The wiring elbow on top of a servo motor has a sloping service opening that needs a removable, coolant-tight closure, 3000 a year. The sloping face is 53 mm long and rises at 41° from a vertical front face to a horizontal top face, and the seat is the middle 47 × 50 mm of it; from the seat's centre, the window is 26 mm across by 38 mm along the slope, and two M3 threads, 6.5 mm deep, lie 20 mm to either side. A 1 mm rubber gasket lies between, squeezed to 0.8 mm, and the slack of a 5.4 mm earth lead bows up through the window and must not be pinched.

A flat plate would press on the earth lead, so the lid has a hood over the window. I die-cast it in A380 to its final size, with even the screw holes cored, so it needs no machining.

The hood's faces continue the vertical front and the horizontal top, with a bevel where they would meet. This gives up to about 17 mm of room above the seat while staying about level with the top face beside it. The hollow is 26 mm wide at the seat, like the window, and the hood 33 mm, which leaves 3.5 mm walls.

A 3 mm flange fills the 47 × 50 mm seat and presses the gasket. Its tapered holes, 3.3 mm at the narrow end, lie outside the hood, where a screwdriver reaches them squarely. All sides have draft so that the lid leaves the die. Two low ribs cross the bevel.

CAD program (CadQuery, mm):

```python
"""Connector lid, laid flat.

The origin is the middle of its underside, 0.8 above the seat's centre; Y runs up the slope, and Z points away from the seat.
"""

from math import cos, radians, sin
import cadquery as cq

CLEARANCE = {3: 3.4, 4: 4.5, 5: 5.5, 8: 9}
DRAFT = 1
CORE_DRAFT = 3
SEAM_ANGLE = 41
LID_W, LID_L, LID_T, LID_R, HOOD_W = 47, 50, 3, 3, 33
LID_HOLES = [(20, 0), (-20, 0)]
LID_WINDOW = (26, 38)
HOOD_FOOT, HOOD_FRONT, HOOD_TOP = 25.9, 28.5, 27.5  # the hood's faces carry on the elbow's front and top
HOOD = [(-HOOD_FOOT, 0), (HOOD_FOOT, 0), (HOOD_FOOT - HOOD_TOP * cos(radians(SEAM_ANGLE)), HOOD_TOP * sin(radians(SEAM_ANGLE)), 3),
        (HOOD_FRONT * sin(radians(SEAM_ANGLE + DRAFT)) - HOOD_FOOT, HOOD_FRONT * cos(radians(SEAM_ANGLE + DRAFT)), 2.5)]
HOOD_RIB, HOOD_RIB_H, HOOD_RIB_PITCH = (27, 1.6), 0.5, 3
HOOD_INSIDE = [(-20, 0), (20, 0), (3.3, 14.6, 5), (-5.4, 16.4, 3)]


def outline(points):
    """A closed sketch through (u, v) or (u, v, corner radius)."""
    sketch = cq.Sketch().polygon([p[:2] for p in points + points[:1]])
    for u, v, radius in [p for p in points if len(p) == 3]:
        sketch = sketch.reset().vertices(cq.NearestToPointSelector((u, v, 0))).fillet(radius)
    return sketch.reset()


def wedge(points):
    """The outline in YZ, run across the lid."""
    return cq.Workplane("YZ", origin=(-HOOD_W, 0, 0)).placeSketch(outline(points)).extrude(2 * HOOD_W)


def lid_room():
    """The hollow under the lid's hood"""
    core = cq.Workplane("XY").rect(LID_WINDOW[0], LID_L).extrude(LID_L / 2, taper=CORE_DRAFT)
    return (
        wedge(HOOD_INSIDE)
        .intersect(core)
        .edges("not |X")
        .filter(lambda e: e.Center().z > 1)
        .fillet(1.5)
    )


def lid_form():
    """The lid's outside: a hood with two ribs across its bevel, on a plate with two cored holes."""
    (y0, z0, _), (y1, z1, _) = HOOD[2:]
    bevel = cq.Plane(origin=(0, (y0 + y1) / 2, (z0 + z1) / 2), xDir=(1, 0, 0), normal=(0, z1 - z0, y0 - y1))
    plate = cq.Sketch().rect(LID_W, LID_L).vertices().fillet(LID_R).reset()
    ribs = (
        cq.Workplane(bevel)
        .rarray(1, HOOD_RIB_PITCH, 1, 2)
        .rect(*HOOD_RIB)
        .extrude(HOOD_RIB_H, taper=30)
    )
    core = cq.Solid.makeCone(CLEARANCE[3] / 2 - 0.05, CLEARANCE[3] / 2 + 0.1, LID_T)
    holes = cq.Workplane("XY").pushPoints(LID_HOLES).eachpoint(lambda loc: core.moved(loc))
    return (
        wedge(HOOD)
        .intersect(cq.Workplane("XY").rect(HOOD_W, 2 * LID_L).extrude(LID_L, taper=1.5))
        .edges("not |X")
        .filter(lambda e: e.Center().z > 1)
        .fillet(2)
        .intersect(cq.Workplane("XY").placeSketch(plate).extrude(LID_L / 2, taper=CORE_DRAFT))
        .union(cq.Workplane("XY").placeSketch(plate).extrude(LID_T, taper=CORE_DRAFT))
        .intersect(wedge(HOOD))
        .union(ribs)
        .cut(holes)
    )


result = lid_form().cut(lid_room())
```
